Clean water has to drip evenly on to a mop roller, 45 mm thick and 175 mm long, from the roof of the plastic carrier above it. Sizes are from the roller's axis and its inner end. The roof is flat, 30.5 mm above the axis. Water enters through it from a hose elbow of 2.4 mm bore, 14 mm ahead of the axis and 9 mm from the inner end. A hole for the motor's lead, 5 mm wide, lies 21 mm ahead and 0.5 mm beyond the inner end. Keep at least 3 mm from the pile, which rises and falls with the carrier. The pump gives only low pressure. The carrier is PC-ABS. Volume: 300,000 a year.

The roof can serve as one wall of the channel, so the part is an open trough, 162 x 10 mm and 5.5 mm deep, welded under it by its rim. PC-ABS, as in the carrier, makes the weld sound.

Eight holes of 1.2 mm, 20.25 mm apart, spread the water. Together they open 9 mm². For even dripping the channel must lose little pressure along its length, so I make it 6.8 mm wide and 4 mm deep, about 27 mm², nearly three times the holes' area.

The walls are 1.6 mm thick, which gives the weld some width, and the floor is 1.5 mm. An ultrasonic weld would not surely seal on a flat rim, so a pointed ridge runs along the rim's middle, all round, 0.4 mm high and 0.5 mm wide at its foot. It melts and spreads in the joint, which leaves the rim less than 0.1 mm off the roof. The part is drawn in its welded place, so the ridge reaches into the roof there. At its nearest edge the trough stays about 4 mm above the pile. The holes lie 14 mm ahead of the roller's axis, in line with the inlet. Nothing is undercut, so two mould halves with eight pins form it all.

The part in FreeCAD (millimetres):

```python
"""Manifold, drawn in its place in the robot: +x is forward, z up. The roller's axis runs along y at x = -95, z = 22.5; its inner end is at y = 10."""

import math
import FreeCAD as App
import Part
from FreeCAD import Vector

DRAFT = 0.6
THIN = 2
THIN_COVE = 0.9
CARRIER_Z = (12.5, 55)
MANIFOLD = (-86, -76, -156, 6)
NOZZLES = 8


def rect(x0, x1, y0, y1, r, grow, z):
    """A rectangle at height z, grown by so much, with its corners rounded."""
    x0, x1, y0, y1 = x0 - grow, x1 + grow, y0 - grow, y1 + grow
    up = Vector(0, 0, 1)
    return Part.Wire([
        Part.makeLine(Vector(x0 + r, y0, z), Vector(x1 - r, y0, z)),
        Part.makeCircle(r, Vector(x1 - r, y0 + r, z), up, 270, 360),
        Part.makeLine(Vector(x1, y0 + r, z), Vector(x1, y1 - r, z)),
        Part.makeCircle(r, Vector(x1 - r, y1 - r, z), up, 0, 90),
        Part.makeLine(Vector(x1 - r, y1, z), Vector(x0 + r, y1, z)),
        Part.makeCircle(r, Vector(x0 + r, y1 - r, z), up, 90, 180),
        Part.makeLine(Vector(x0, y1 - r, z), Vector(x0, y0 + r, z)),
        Part.makeCircle(r, Vector(x0 + r, y0 + r, z), up, 180, 270),
    ])


def prism(bounds, r, grow, start, end, draft=DRAFT):
    """A rounded block that has the rectangle's size at start, and narrows toward end."""
    inset = abs(end - start) * math.tan(math.radians(draft))
    return Part.makeLoft([rect(*bounds, r, grow, start), rect(*bounds, r - inset, grow - inset, end)], True, True)


def make_manifold():
    """Welded under the carrier's roof; it drips clean water along the roller."""
    x0, x1, y0, y1 = MANIFOLD
    roof, step = CARRIER_Z[1] - THIN, (y1 - y0) / NOZZLES
    manifold = prism(MANIFOLD, 3, 0, roof, roof - 5.5)
    # A pointed ridge along the middle of the rim; it melts in the weld, and so may reach into the roof here
    manifold = manifold.fuse(prism(MANIFOLD, 2.45, -0.55, roof, roof + 0.4, draft=30))
    manifold = manifold.cut(prism(MANIFOLD, 2.18, -0.82, roof + 0.4, roof, draft=30))
    pocket = prism(MANIFOLD, 1.5, -1.6, roof, roof - 4)
    floor = [e for e in pocket.Edges if abs(e.CenterOfMass.z - (roof - 4)) < 0.01]
    manifold = manifold.cut(pocket.makeFillet(THIN_COVE, floor))
    for k in range(NOZZLES):
        at = Vector((x0 + x1) / 2, y0 + step * (k + 0.5), roof - 6)
        manifold = manifold.cut(Part.makeCylinder(1.2 / 2, 6, at))
    return manifold.removeSplitter()


result = make_manifold()
Part.show(result)
```
